A general-purpose knife blade that folds into the handle of a pocket tool. 200,000 a year, used wet and near salt water.

- Axle: 4.9 mm, the datum. x runs along the handle and y to its back, where the edge lies when folded.
- Handle: open edge at y -7.7, cross tab from x 71.8. The folded point must lie 2 mm or more inside that edge, as the tool is worn on the body.
- Nail access: a scoop in the side plate, x 22.5 to 38.5, up to y -2.4.
- Lock slide, folded: underside at y 4.6, nose at x 0.2 between y 5.1 and 6.1, pressing the blade shut. In the swing the nose can be pushed back to x 3.1.
- Lock, open at 180°: fixed stop at x 0, y 6.1 to 7.6; sliding wedge on the line (0, 5.4) to (3.5, 4.9).
- Closing torque on the locked blade: 5 N m.

A general knife wants a belly, a fine point and an edge that is easy to resharpen. The blade is 2 mm stainless 420, blanked, hardened to 54 HRC and ground.

Its edge runs almost straight from the tang and then curves to a low point, 63.8 mm from the axle. Drawn level in the handle, that point would lie only 1.2 mm inside the open edge. So the flat and step that meet the lock slide are turned by 1.2°, which lets the blade sink deeper. The point then lies 2.5 mm inside.

The flanks slope 5.7° to 0.6 mm, and the edge is ground 16° from each side. It is central, so the blade cuts straight and can be honed on both sides.

The other end of the tang has a locking face at 8° to match the wedge, and a shoulder for the fixed stop. A slot under the scoop gives the nail its hold, with 2.5 mm of back left below it.

CAD program (CadQuery, mm):

```python
"""Plain blade."""

from math import radians, sin, tan
import cadquery as cq


def on(place, x, y):
    return (place * cq.Location((x, y, 0))).toTuple()[0][:2]


def placed(place, corners):
    return [(*on(place, x, y), *r) for x, y, *r in corners]


BORE = 5
FLAT_Y = 4.5
SLIDE_Y = 4.6
SLIDE_NOSE = 3.1
WEDGE_L = 3.3
WEDGE_ANGLE = 8
WEDGE_RISE = tan(radians(WEDGE_ANGLE))
LOCK_WEDGED = 1
LOCK_TRAVEL = 2.9
BLADE_T = 2
STEP_X, LOCK_X = SLIDE_NOSE - LOCK_TRAVEL, 3.5
LOCK_Y = SLIDE_Y + (SLIDE_NOSE - LOCK_WEDGED + WEDGE_L - LOCK_X) * WEDGE_RISE
LOCK_FACE = [(-LOCK_X, -LOCK_Y, 0.4), (0, -LOCK_Y - LOCK_X * WEDGE_RISE, 0.2)]
FOLDED = {"Flat driver": 6, "File": 4.5, "Plain blade": -1.2}


def tang(folded=0):
    """Kick, closing step, round, locking face and stop shoulder"""
    closing = [(9, FLAT_Y, 2), (STEP_X, FLAT_Y, 0.4), (STEP_X, 6, 0.15), (-6, 6, 6), (-6, -2.3, 5.5)]
    turned = cq.Location((0, 0, 0), (0, 0, 1), folded)
    return placed(turned, closing) + LOCK_FACE + [(0, -7.5, 0.4), (2.4, -7.5, 0.6), (4.2, -5, 1)]


PLAIN_EDGE = [(63.8, -6.5), (50.5, 3.2, 35), (11, 3.9, 1)]
PLAIN = tang(FOLDED["Plain blade"]) + [(40, -8, 200), *PLAIN_EDGE]
PLAIN_SLOT = [(20.3, -3.85, 0.6), (36, -4.9, 0.8), (35.4, -2.3, 1.5), (22, -1.4, 1.5)]  # web of 1.25 thicknesses
FLANK_ANGLE, EDGE_LAND = 5.7, 0.6


def flank_bevels(edge):
    return [(edge, (BLADE_T + side * EDGE_LAND) / 2, side * FLANK_ANGLE) for side in (1, -1)]


def run_out(edge):
    """The edge, drawn on past the point where it starts."""
    return [tuple(1.6 * a - 0.6 * b for a, b in zip(edge[0][:2], edge[1])), *edge[1:]]


PLAIN_BEVELS = flank_bevels(run_out(PLAIN_EDGE)) + [(run_out(PLAIN_EDGE), BLADE_T / 2 - side * 0.01, side * 16) for side in (1, -1)]


def rounding(before, corner, after):
    """Start, middle and end of the arc that rounds a corner."""
    radius = corner[2] if len(corner) > 2 else 0
    tip = cq.Vector(*corner[:2])
    back = (cq.Vector(*before[:2]) - tip).normalized()
    ahead = (cq.Vector(*after[:2]) - tip).normalized()
    half = back.getAngle(ahead) / 2
    reach = radius / tan(half)
    middle = tip + (back + ahead).normalized() * (radius / sin(half) - radius)
    return [p.toTuple()[:2] for p in (tip + back * reach, middle, tip + ahead * reach)]


def path(corners, z=0, close=False):
    """A line through the corners, rounded where they have a radius."""
    first = corners[0][:2]
    if close:
        first = rounding(corners[-1], corners[0], corners[1])[2]
        corners = corners + corners[:2]
    line = cq.Workplane("XY", origin=(0, 0, z)).moveTo(*first)
    for before, corner, after in zip(corners, corners[1:], corners[2:]):
        start, middle, end = rounding(before, corner, after)
        line = line.lineTo(*start)
        if len(corner) > 2:
            line = line.threePointArc(middle, end)
    return line.close() if close else line.lineTo(*corners[-1][:2]).wire()


def grind(body, bevels, thick):
    """Cuts bevels: the metal left of each edge rises from z at the angle, or falls if that is negative."""
    for edge, z, angle in bevels:
        slope = tan(radians(angle))
        rise = thick - z + 0.1 if angle > 0 else -z - 0.1
        start = cq.Vector(*edge[0][:2], z)
        along = (cq.Vector(*edge[1][:2], z) - start).normalized()
        across = cq.Plane(start, cq.Vector(0, 0, 1).cross(along), along)
        waste = (
            cq.Workplane(across)
            .polyline([(-0.3, -0.3 * slope), (rise / slope, rise), (-0.3, rise)])
            .close()
            .sweep(path(edge, z).val())
        )
        body = body.cut(waste)
    return body


outline = PLAIN
thick = BLADE_T
bevels = PLAIN_BEVELS
slot = PLAIN_SLOT

piece = (
    path(outline, close=True)
    .extrude(thick)
    .cut(cq.Workplane("XY").circle(BORE / 2).extrude(thick))
    .cut(path(slot, close=True).extrude(thick))
)

result = grind(piece, bevels, thick)
```
